The upper track of a pipe crawler rocks by 8° either way between two beams, and one mount on each side joins it to its pivot. From the track's centre, the side plate has M6 threads at x = -37 and 72 mm, y = ±19 mm; seen from outside, the other side has them mirrored. The pivot is an M10 shoulder screw at x = 0, y = 7 mm, threaded from 3 to 16 mm below its shoulder, with a 28 mm disc spring, 1.1 mm high as fitted, against the beam. The beam's face is 23.5 mm from the side plate. A 6.4 mm stop pin in the beam, 26 mm to the left of the pivot as seen from outside on either side, reaches 4.9 mm past the spring gap and must end the rocking. Each mount takes up to 815 N upward and 470 N lengthwise, wet; 20 are made a year.

Filling the gap less the spring fixes the height at 22.4 mm. Only the pivot and stop need that height, so a boss 72 x 28 mm stands on a 7 mm plate of 160 x 54 mm. Both are milled from one block of 6061-T6.

Eight clearance holes, the bolt pattern and its mirror image, let one part fit both sides. The boss clears the nearest M6 cap heads by 0.2 mm.

The M10 thread runs through the full height; the screw engages 13 mm of it, 1.3 times its diameter. The boss's flat top is also the disc spring's seat.

The stop is a slot 7 mm wide and 6 mm deep. On its centre line the pin could move 3.7 mm each way, or 8.2°, but it swings on an arc, 0.25 mm toward the pivot, and meets the slot's round end at 7.9°. That is 0.1° short of the 8°: the slot must be cut at x = -25.9 mm instead of -26, which gives 8.1°.

CAD program (CadQuery, mm):

```python
"""Track mount."""

import math
import cadquery as cq

SIDES = (-1, 1)
CLEARANCE = {2: 2.4, 3: 3.4, 4: 4.5, 5: 5.5, 6: 6.6, 8: 9.0}
PLATE_IN = 27
PLATE_T = 9
PLATE_OUT = PLATE_IN + PLATE_T
MOUNT_BOLTS = [(x, s * 19) for x in (-37, 72) for s in SIDES]
TOP_TRACK_DROP = 7
LIFT_Y = 73.5
BEAM_HALF = 14
PITCH_RANGE, PITCH_STOP_X, MOUNT_T = 8, 26, 7
MOUNT_T = 7 if MOUNT_T is None else MOUNT_T
STOP_PIN_D = 6.4
DISC_SPRING_H = 1.1
MOUNT_H = LIFT_Y - BEAM_HALF - PLATE_OUT - DISC_SPRING_H


def make_track_mount():
    """Joins a side of the top track to its pivot pin; z stands out from the side plate."""
    boss, stop_slot = (22, 28), 7
    swing = PITCH_STOP_X * math.sin(math.radians(PITCH_RANGE)) - (stop_slot - STOP_PIN_D) / 2 + 0.1
    return (
        cq.Workplane("XY")
        .box(160, 54, MOUNT_T, centered=(True, True, False))
        .edges("|Z")
        .fillet(3)
        .faces(">Z")
        .workplane(origin=(0, 0, 0))
        .pushPoints(MOUNT_BOLTS + [(-x, y) for x, y in MOUNT_BOLTS])
        .hole(CLEARANCE[6])
        .faces(">Z")
        .workplane(origin=(0, TOP_TRACK_DROP, 0))
        .slot2D(2 * boss[0] + boss[1], boss[1])
        .extrude(MOUNT_H - MOUNT_T)
        .faces(">Z")
        .workplane(origin=(0, TOP_TRACK_DROP, 0))
        .hole(10)
        .faces(">Z")
        .workplane(origin=(-PITCH_STOP_X, TOP_TRACK_DROP, 0))
        .slot2D(2 * round(swing, 1) + stop_slot, stop_slot, 90)
        .cutBlind(-6)  # for the stop pin
    )


result = make_track_mount()
```
